Where a servo's lead leaves its case, something must hold the lead against pulls and keep it from bending sharply. Sizes in mm; x outward from the case's end face, z from the middle of the lead.

- Lead: flat ribbon of three 1.2 wires, threaded through before assembly.
- Case wall: 1.1 thick, with a notch 5.7 wide from z -1.05 to 1.85. The notch is split at z 1.1, and its upper half is in place first.
- Behind the wall: a pocket 8.6 wide, floor at z -2.0, from x -1.15 to -2.3.
- The servo's underside is at z -2.7; nothing may stand below it.
- Project 8 at most.
- The case's two halves should clamp the lead through this part.
- 200,000 a year.

To grip the wires and still bend with them, the part is moulded in soft TPE.

A neck of 6×3.2 mm sits in the 5.7×2.9 mm notch, so the closed case squeezes it by 0.3 mm each way. The passage there is about 0.15 mm under the ribbon's size, and the squeeze becomes grip on the lead. Toward the tip it opens into a funnel, where the ribbon is threaded in.

Flanges on both sides of the wall stop it moving. The outer is 9×4.6 mm. The inner, 8.6×4.85 mm, fills the pocket and takes a pull on the lead. Its groove edges are chamfered so that they find the wall.

Outside, the body tapers from 6.6×3.4 to 5.6×2.5 mm over 6 mm, so it bends more easily toward the tip. It ends 7.2 mm from the case, with about 0.6 mm of wall above and below the ribbon.

CAD program (CadQuery, mm):

```python
"""Strain relief."""

import cadquery as cq

WALL = 1.1
PLAY, GAP, CLEAR = 0.05, 0.1, 0.2  # the groove's play on the wall, the funnel's extra height, the radius and chamfer on the flanges' edges
LEAD_IN = 0.3
LEAD_Z, WIRE_D = 2.7, 1.2
RELIEF_FLANGE, RELIEF_FLANGE_T = (9, 4.6), 1.2
RELIEF_ROOT, RELIEF_REACH = (6.6, 3.4), 7.2
RELIEF_TIP = (5.6, 2.5)
NECK_W, NECK_Z, INNER_W, INNER_Z = 6, (1.5, 4.7), 8.6, (0.75, 5.6)  # the neck, and the flange behind the wall
RIBBON_GRIP = 0.2


def ribbon_way():
    """The strain relief's passage: a funnel at the tip, where the lead is threaded in; from there it narrows through the neck, where the case clamps it, to its inner end.
    Its origin is on the case's end face, in the middle of the ribbon."""
    return (
        cq.Workplane("YZ", origin=(-2 * WALL, 0, 0))
        .slot2D(3 * WIRE_D - RIBBON_GRIP, WIRE_D - RIBBON_GRIP)
        .workplane(offset=RELIEF_REACH + WALL)
        .slot2D(3 * WIRE_D, WIRE_D)
        .workplane(offset=WALL)
        .slot2D(3 * WIRE_D + 2 * LEAD_IN, WIRE_D + GAP)
        .loft(ruled=True)
    )


flange = (
    cq.Workplane("YZ")
    .rect(*RELIEF_FLANGE)
    .extrude(RELIEF_FLANGE_T)
    .edges("|X")
    .fillet(0.8)
    .faces(">X")
    .edges()
    .fillet(0.4)
    .faces("<X")
    .edges()
    .fillet(CLEAR)
)

root = cq.Sketch().rect(*RELIEF_ROOT).vertices().fillet(0.6).reset()
tip = cq.Sketch().rect(*RELIEF_TIP).vertices().fillet(0.6).reset()
boot = (
    cq.Workplane("YZ", origin=(RELIEF_FLANGE_T, 0, 0))
    .placeSketch(root, tip.moved(cq.Location(cq.Vector(0, 0, RELIEF_REACH - RELIEF_FLANGE_T))))
    .loft()
)

# The neck lies in the case's notch, with a flange behind the wall whose edges lead the wall into the groove
neck = (
    cq.Workplane("YZ", origin=(0, 0, NECK_Z[0] - LEAD_Z))
    .rect(NECK_W, NECK_Z[1] - NECK_Z[0], centered=(True, False))
    .extrude(-WALL - PLAY)
)
inner = (
    cq.Workplane("YZ", origin=(-WALL - PLAY, 0, INNER_Z[0] - LEAD_Z))
    .rect(INNER_W, INNER_Z[1] - INNER_Z[0], centered=(True, False))
    .extrude(PLAY - WALL)
    .faces(">X")
    .edges("|Y")
    .chamfer(CLEAR)
)

result = flange.union(boot).union(neck).union(inner).cut(ribbon_way())
```
